Screen and push buttons of a spin coater sit on one plate in its sloping front. Operators wipe it with acetone and isopropanol.

Datum: centre of the plate's face, x to the right, y up the slope; mm.
- It lies flush in a recess 225 × 120.5, corner radius 5, 1.52 deep.
- Behind is a frame with a window 214 × 111.5, corners cut by 12, and M3 threads at (±107, ±54).
- Three push buttons for 22.3 holes at x −76.5, y −30.5, 0 and 30.5. Their bezels are 26 across.
- Touch screen centred at (21.5, 0): body 124 × 84, bezel 136 × 95. It is clamped against the plate's back.
- The machine runs on 220 V and its front is painted, so the plate has an earth wire of its own, on an M4 × 10 weld stud on its back at (−98, −15).
- Buttons take 4 N, and gloved hands press harder.
- Hands meet the plate's outer edge.
- 300 machines a year, one plate each.

A plate that is wiped with solvent every day is better without paint, so it is stainless steel 304, brushed satin and passivated. The recess fixes the thickness at 1.52 mm if it is to lie flush.

The outline is 224 × 119.5 mm with 4.5 mm corners, which leaves an even 0.5 mm gap all round. The outer edge is broken by 0.3 mm for the hands.

The screen's cut-out has 0.3 mm of play on each side, and the bezel covers it by more than 5 mm. Between it and the button holes 24.5 mm of plate remain, and 17.5 above and below, so the screen's clamps have metal to press on. Four 3.4 mm holes take the M3 screws into the frame.

Outline and holes are cut by laser in one pass, with no bends. The outer edge is broken afterwards, and the earth stud is welded to the back; it is a bought part, so the model leaves it out.

The model, in CadQuery:

```python
"""Control plate."""

import cadquery as cq


def on_corners(width, depth, x=0, y=0):
    return [(x + i * width / 2, y + j * depth / 2) for j in (-1, 1) for i in (-1, 1)]


CLEAR = {2: 2.4, 3: 3.4, 4: 4.5, 5: 5.5}
SHEET = 1.52
BRUSHED = 0.3  # the break on cut edges that a hand meets
PANEL_W = 224
PANEL_H = 119.5
PANEL_R = 4.5
PANEL_SCREWS = on_corners(214, 108)
BUTTONS = [(-76.5, k * 30.5) for k in (1, 0, -1)]
BUTTON_HOLE = 22.3
SCREEN_X = 21.5
SCREEN_BODY_W = 124
SCREEN_BODY_H = 84


plate = (
    cq.Workplane("XY")
    .rect(PANEL_W, PANEL_H)
    .extrude(-SHEET)
    .edges("|Z")
    .fillet(PANEL_R)
    .faces(">Z")
    .edges()
    .chamfer(BRUSHED)
    .faces(">Z")
    .workplane(origin=(0, 0, 0))
    .pushPoints(PANEL_SCREWS)
    .hole(CLEAR[3])
    .pushPoints(BUTTONS)
    .hole(BUTTON_HOLE)
    .pushPoints([(SCREEN_X, 0)])
    .rect(SCREEN_BODY_W + 0.6, SCREEN_BODY_H + 0.6)
    .cutThruAll()
)

result = plate
```
